Design the fixed stop that a robot's elbow joint lands on if it overruns at jog speed. A rubber-padded lug on the lower arm meets it sideways.

Heights are from the seat that the stop stands on:
- the pad covers 2.3 to 14.3 mm;
- the lower arm's face passes at 23 mm, and nothing may touch it.

Other facts:
- An M8 cap screw, head 13 mm across and 8 mm high, holds each stop with about 18 kN. Its thread is in the elbow.
- Two seats are cast bosses 17 mm across; the third is a flat steel plate.
- The stops stand 83 to 90 mm from the joint's axis. The drive's peak torque is 610 N·m.
- Three per robot, 450 a year.

At 83 mm the peak torque presses with 610 / 0.083 = 7.3 kN. A plain round bush under the screw's head takes that from any side, so it needs no clocking, and one shape serves all three seats.

It is 17 mm across, like the bosses, and wider than the 13 mm head, so the pad meets the bush and not the screw. At 10 mm high it offers the pad 7.4 mm of contact below its chamfer. With the 8 mm head on top it ends at 18 mm, 5 mm short of the passing arm.

The push acts about 6 mm up and tips with 44 N·m; the screw's 18 kN on a radius of 8.5 mm holds it down with 150. Friction carries only some 2.7 kN, and the screw takes the rest in shear.

Mild steel is enough for this and turns easily from bar. The bore is 8.5 mm for the M8 screw, and the outer edges have 0.3 mm chamfers.

The fillet under an M8 cap screw's head can be 9.2 mm across, 0.35 mm a side more than the bore. On a sharp edge the head would ride on its fillet and lose some of its 18 kN as the edge crushes. So the bore has a 0.5 mm chamfer at both ends, which opens it to 9.5 mm there and lets the bush go on either way up.

CAD program (CadQuery, mm):

```python
"""Stop bush."""

import cadquery as cq

bush = cq.Workplane("XY").circle(17 / 2).circle(8.5 / 2).extrude(10)
bush = bush.edges("%CIRCLE").edges(cq.selectors.RadiusNthSelector(-1)).chamfer(0.3)

# The bore opens to 9.5 at both ends, clear of the fillet under the screw's head
bush = bush.edges("%CIRCLE").edges(cq.selectors.RadiusNthSelector(0)).chamfer(0.5)

result = bush
```
